We need 140,000 crosspieces a year for a blanket rack that stands in bedrooms and bathrooms. Cloth hangs over them, so nothing may snag.

Each spans between two uprights and sits in a pocket at both ends. From the middle of the span, the pocket floors are 225 mm to either side, and each pocket is 5 mm deep. The pockets will be cut to your section, which may be up to 25 mm square, and they must stop the piece turning. A 5 mm wood screw enters each end on the axis, reaches 31.5 mm in and pulls the end hard against the pocket floor.

A soaked bath sheet puts 50 N at mid-span, and the sag should stay under 1.5 mm. A careless pull can put 100 N there sideways. Keep each piece under 150 g.

Sag sets the lower limit on the section and mass the upper one. In laminated bamboo, with a modulus of about 9 GPa, a 15 mm square bar would sag 2.5 mm under 50 N over 450 mm. A 25 mm bar would weigh nearly 200 g. At 20 mm square the sag is 0.9 mm and the mass about 120 g. The 100 N pull gives 100 × 450 / 4 / 1220 = 9 MPa, which is low for bamboo.

A square section cannot turn in its pocket. Edge radii of 4 mm keep cloth from catching and let a router cutter make the matching pocket corners.

The bar is sawn to 450 mm, so both ends seat on the pocket floors. A jig bores a 3.5 mm pilot on the axis at each end, 35 mm deep, so the screw's point never bottoms before the joint closes. Varnish keeps out damp.

The part in FreeCAD (millimetres):

```python
"""Rung."""

import FreeCAD as App
import Part
from FreeCAD import Vector

WIDTH = 500
RAIL = 30  # square stock of the uprights
RUNG = 20  # square
RUNG_R = 4
POCKET_DEPTH = 5  # square pockets keep the rungs from turning, and carry them if a screw slackens
PILOT_D = 3.5
PILOT_DEPTH = 35
RUNG_LENGTH = WIDTH - 2 * (RAIL - POCKET_DEPTH)

bar = Part.makeBox(RUNG_LENGTH, RUNG, RUNG, Vector(-RUNG_LENGTH / 2, -RUNG / 2, -RUNG / 2))
long_edges = [e for e in bar.Edges if e.Length > RUNG + 1]
bar = bar.makeFillet(RUNG_R, long_edges)

pilots = [
    Part.makeCylinder(PILOT_D / 2, PILOT_DEPTH, Vector(-RUNG_LENGTH / 2, 0, 0), Vector(1, 0, 0)),
    Part.makeCylinder(PILOT_D / 2, PILOT_DEPTH, Vector(RUNG_LENGTH / 2, 0, 0), Vector(-1, 0, 0)),
]

result = bar.cut(pilots)
Part.show(result)
```
